Carry a circuit board on the right side of a robot's spine, and keep the track off it. Datum: spine axis and cross arm's centre; x forward, z up.

- Arm end: 33 mm from the middle plane, 14 mm wide, z -8 to 0. Its tenon, 9 by 5.5 by 1.9 mm, is centred at z -5.25, with a 2.45 mm hole.
- Board: 46 by 18 by 1.6 mm, centred at x -1, z 10.5, its back 41 mm from the middle plane. From its centre, 2.4 mm holes at (-20, 6.1) and (17.8, 6.1).
- Plugs on its back, up to 16.5 mm deep: 7.9 by 8.5 at (-17.8, -1.7) and (-8.8, 0.5); 4.5 by 3.5 at (-10, -6.6); 5.9 by 4.5 at (3.6, -6.6) and (11.4, -6.6); 7.9 by 4.5 at (8.5, 6.8). A key rib stands a further 0.6 mm out of each plug's upper side, but out of the lower side of the last.
- A neighbour swings back to x 20.5, between 33 and 38 mm out.
- The track slides past above and below with 13 N. Its lower pins stand 4.5 mm high.

Two a year.

I make one PETG tray that is also the track's skid. Its rim frames the board and ends at z 23, 3.5 mm above the board's edge, so the upper run slides on the rim. Below the arm, a foot 14 mm wide with 6.5 mm corner radii reaches z -16. Pins 4.5 mm high then pass 3.5 mm under the arm.

The tray is 46.5 mm long and stops at x 19.5, 1 mm short of the swinging neighbour. The board's front end stands 2.5 mm out of the open end, further outboard, where the neighbour does not reach.

The back is 5 mm thick. Two 5 mm standoffs take 2.2 mm tapping screws, and two thin rests hold the board's other edge. All are 3 mm high. Windows in the back let the plugs through, those for neighbouring plugs merged. A pocket over the tenon and one screw fix the tray to the arm. For two a year I print it on its back, standoffs up.

The model, in FreeCAD:

```python
"""Board holder, on the spine's right side: a tray whose rim frames the board. Here x points forward, y up (the brief's z) and z outward. The origin lies at the cross arm's centre and the spine axis's height; z = 0 is the inner face, 33 mm from the middle plane."""

import FreeCAD as App
import Part
from FreeCAD import Vector

PLAY = 0.3
PUSH = 0.1
ST29_CLEAR = 3.2
ST22_PILOT = 1.9
SPINE_PITCH = 60
SPINE_R = 8
CROSS_W, TENON_W, TENON_H, TENON_L = 14, 9, 5.5, 2
TENON_Z = TENON_H / 2 - SPINE_R
SUPPORT_T = 5
HOLDER_TOP, HOLDER_R = 23, 4.5  # the rim carries the upper run over the board
FOOT_Z, FOOT_R = -16, 6.5  # the round foot keeps the lower run's pins off the arm
BOARD_L, BOARD_W, BOARD_T, BOARD_R, BOARD_X, BOARD_Z = 46, 18, 1.6, 1.5, 29, 10.5
BOARD_HOLES, BOARD_RESTS = ((-20, 6.1), (17.8, 6.1)), ((-19, -7.7), (17.8, -7.7))
HOLDER_L, HOLDER_RIM = 46.5, 3  # the board's front end stands out of the tray, outboard of the swinging neighbour
STANDOFF_D, STANDOFF_H, REST_D = 5, 3, 2.4
HOLDER_WINDOWS = (((-22.1, -13), (-6.3, 3.5)), ((-13.5, -4.4), (-9, 5.7)), ((0.3, 14.7), (-9.2, -3.5)), ((4.2, 12.8), (3.6, 9.3)))  # round the plugs


def rounded_box(length, width, height, radius, corner):
    """A box with its four upright edges rounded."""
    box = Part.makeBox(length, width, height, corner)
    return box.makeFillet(radius, [e for e in box.Edges if e.BoundBox.ZLength > height / 2])


def holder_foot(top):
    """The strip of a holder that takes the cross arm's tenon; the lower run slides under its round end."""
    foot = Part.makeBox(CROSS_W, top - FOOT_Z, SUPPORT_T, Vector(-CROSS_W / 2, FOOT_Z, 0))
    ends = [e for e in foot.Edges if e.BoundBox.ZLength > SUPPORT_T / 2 and abs(e.CenterOfMass.y - FOOT_Z) < 0.01]
    return foot.makeFillet(FOOT_R, ends)


centre = (BOARD_X - SPINE_PITCH / 2, BOARD_Z)
rear, low = centre[0] - BOARD_L / 2 - HOLDER_RIM, BOARD_Z - BOARD_W / 2 - HOLDER_RIM

holder = rounded_box(HOLDER_L, HOLDER_TOP - low, SUPPORT_T + STANDOFF_H + BOARD_T, HOLDER_R, Vector(rear, low, 0))
pocket_l, pocket_w = BOARD_L + 2 * PLAY, BOARD_W + 2 * PLAY
holder = holder.cut(rounded_box(pocket_l, pocket_w, STANDOFF_H + BOARD_T, BOARD_R + PLAY,
                                Vector(centre[0] - pocket_l / 2, centre[1] - pocket_w / 2, SUPPORT_T)))
holder = holder.fuse(holder_foot(TENON_Z + TENON_H)).removeSplitter()

for (x0, x1), (y0, y1) in HOLDER_WINDOWS:
    holder = holder.cut(Part.makeBox(x1 - x0, y1 - y0, SUPPORT_T, Vector(centre[0] + x0, centre[1] + y0, 0)))

posts = [Part.makeCylinder(REST_D / 2, STANDOFF_H, Vector(centre[0] + x, centre[1] + y, SUPPORT_T)) for x, y in BOARD_RESTS]
posts += [Part.makeCylinder(STANDOFF_D / 2, STANDOFF_H, Vector(centre[0] + x, centre[1] + y, SUPPORT_T)) for x, y in BOARD_HOLES]
holder = holder.multiFuse(posts).removeSplitter()
for x, y in BOARD_HOLES:
    holder = holder.cut(Part.makeCylinder(ST22_PILOT / 2, SUPPORT_T + STANDOFF_H, Vector(centre[0] + x, centre[1] + y, 0)))

mortise_w, mortise_h = TENON_W + 2 * PUSH, TENON_H + 2 * PUSH
holder = holder.cut(Part.makeBox(mortise_w, mortise_h, TENON_L, Vector(-mortise_w / 2, TENON_Z - mortise_h / 2, 0)))
holder = holder.cut(Part.makeCylinder(ST29_CLEAR / 2, 2 * SUPPORT_T, Vector(0, TENON_Z, 0)))

result = holder.removeSplitter()
Part.show(result)
```
